- Left-hand bearing of a tilting robot head.
- Datum: the outer face of a servo horn; outward is positive.
- The horn has a 2.4 mm centre hole. The servo's shaft ends at -1.5 mm and has a 1.6 mm pilot hole, 7 mm deep.
- The head's cheek, from 0 to 1.0 mm, has a 5 mm hole and turns with the horn.
- A fixed cheek, from 3.1 to 4.1 mm, also has a 5 mm hole. It must support the head and keep it from sliding off, but never be clamped.
- Motion: 120° back and forth, at up to 600°/s. Load: under 0.5 N of weight, plus pushes from fingers.
- No lubrication; dusty classrooms. 5,000 a year.

One screw should hold horn and bearing on the shaft and still be done up tight, because a screw left loose as a pivot works itself out. The sleeve makes that possible. It is 4.5 mm long, 0.4 mm more than the 4.1 mm to the fixed cheek's far side, so the screw clamps the sleeve and the cheek stays free.

Its 4.8 mm diameter runs in the 5 mm holes with 0.2 mm of play, and it also centres the head's cheek on the shaft. Brass runs dry against painted aluminium at this small load, and turns quickly from bar.

The 2.1 mm bore fits a 2x12 tapping screw, which enters the shaft by 12 - 4.5 - 1.5 = 6 mm. The screw's 6 mm flange is wider than the cheek's hole and keeps the head on. Both ends have a 0.3 mm chamfer to find the holes.

The part in OpenSCAD (millimetres):

```openscad
// Horn sleeve. Left journal: the screw clamps it and the horn on the tilt servo's shaft; it centres the tilt bracket and runs in the pan bracket.

$fn = 96;

SHEET = 1;
PAN_U_W = 49;
TILT_U_W = 48;
RIGHT_GAP = 1.1;
JOURNAL_HOLE = 5;  // the head tilts on two brass sleeves
JOURNAL_PLAY = 0.2;
END_PLAY = 0.4;
SLEEVE_CHAMFER = 0.3;
TILT_U_Y = TILT_U_W / 2 - PAN_U_W / 2 - RIGHT_GAP - SHEET;  // staggered: outside on the right, inside on the left
TILT_HORN_Y = TILT_U_Y + TILT_U_W / 2 - SHEET;
JOURNAL_D = JOURNAL_HOLE - JOURNAL_PLAY;
HORN_SLEEVE = [2.1, PAN_U_W / 2 + END_PLAY - TILT_HORN_Y];  // bore and length

module journal_sleeve(bore, length) {
    r = JOURNAL_D / 2;
    c = SLEEVE_CHAMFER;
    rotate_extrude()
        polygon([
            [bore / 2, 0],
            [r - c, 0],
            [r, c],
            [r, length - c],
            [r - c, length],
            [bore / 2, length]
        ]);
}

journal_sleeve(HORN_SLEEVE[0], HORN_SLEEVE[1]);
```
